Design the deck that carries everything on a small classroom robot; we need 2,000 a year. Datum: middle of the deck's top, x across, y to the rear, z up.

- Two gearboxes stand with their outer faces at x = ±49.2. Each has 3.8 mm pips, 0.7 mm long, at y = −40 and 10, and takes 2.9 mm screws at y = −30 and 20, all at z = −11.
- Axles cross below at z = −23.5.
- Two sensor blocks have 3.9 mm spigots at x = ±20, y = 10 and 20.
- Two battery holders take M2.5 screws at (±40, 40.7), and each has a 2.9 mm hole at (±31.5, 40.7) that can stop it turning.
- Sensor plugs, 6 × 3.2 mm, pass through the middle.
- Add-on parts use M3 screws at 10 mm pitch, in rows 20 mm apart.

The loads are 20 N down at (18.8, −9.3), and a hand's short push of 50 N on a wheel, inward along its axle.

The gearboxes want two upright faces and the add-ons want a flat grid, so the part is a channel folded from one sheet. Galvanised steel, 0.8 mm thick, just covers the 0.7 mm pips. If the whole length shares the 20 N load, the bending moment of about 415 N mm on the 55 mm left between the holes of a row gives about 70 MPa, which mild sheet bears. The push on a wheel is worse. If the opposite wheel is held, it bends the whole deck with 50 × 23.5 = 1,175 N mm, and the 51 mm left in the middle row then sees about 216 MPa. Ordinary mild sheet has no guaranteed yield above that, so the sheet must be ordered as S320GD, which yields at 320 MPa or more.

Turret punching needs no dedicated die. One 4 mm tool makes 44 deck holes and 18 flange holes, and they serve pips, spigots, screws and add-ons alike. The middle hole is 8 mm for the plugs. The holder screws stand 0.7 mm behind their hole centres, within the 0.75 mm that an M2.5 screw can shift.

Two half-sheared pegs, 2.8 mm across and 0.45 mm high, stop the holders turning. The flanges are 16 mm deep: that leaves 3 mm of sheet below their holes and stays clear of the axles.

The model, in CadQuery:

```python
"""Chassis. Channel of galvanised sheet; z = 0 is the top of the deck."""

import cadquery as cq

DECK_W = 100
DECK_L = 91
SHEET, BEND_R, FLANGE = 0.8, 0.8, 16
HOLE_D, CENTRE_HOLE_D = 4, 8
ROW_PITCH, ROWS = 20, 5
HOLE_PITCH, HOLES = 10, 9
FLANGE_HOLE_DROP = 11
SHEAR_D, SHEAR_H = 2.8, 0.45  # a half-sheared peg in each holder's middle hole
HOLDER_SETBACK = 0.7  # behind the last deck hole, within the screw's play there, so that the holder clears the sensor block
HOLDER_X = 31.5
HOLDER_Y = 4 * HOLE_PITCH + HOLDER_SETBACK
ON_BASE = (True, True, False)

inside = (
    cq.Workplane("XY", origin=(0, 0, -FLANGE))
    .box(DECK_W - 2 * SHEET, DECK_L, FLANGE - SHEET, centered=ON_BASE)
    .edges("|Y and >Z")
    .fillet(BEND_R)
)
deck_holes = (
    cq.Workplane("XY")
    .rarray(ROW_PITCH, HOLE_PITCH, ROWS, HOLES)
    .circle(HOLE_D / 2)
    .extrude(-SHEET)
)
centre_hole = cq.Workplane("XY").circle(CENTRE_HOLE_D / 2).extrude(-SHEET)
flange_holes = (
    cq.Workplane("YZ", origin=(0, 0, -FLANGE_HOLE_DROP))
    .rarray(HOLE_PITCH, 1, HOLES, 1)
    .circle(HOLE_D / 2)
    .extrude(DECK_W, both=True)
)
pegs = (
    cq.Workplane("XY")
    .pushPoints([(-HOLDER_X, HOLDER_Y), (HOLDER_X, HOLDER_Y)])
    .circle(SHEAR_D / 2)
    .extrude(SHEAR_H)
)

result = (
    cq.Workplane("XY", origin=(0, 0, -FLANGE))
    .box(DECK_W, DECK_L, FLANGE, centered=ON_BASE)
    .edges("|Y and >Z")
    .fillet(BEND_R + SHEET)
    .cut(inside)
    .cut(deck_holes)
    .cut(centre_hole)
    .cut(flange_holes)
    .union(pegs)
    .cut(pegs.translate((0, 0, -SHEET)))
)
```
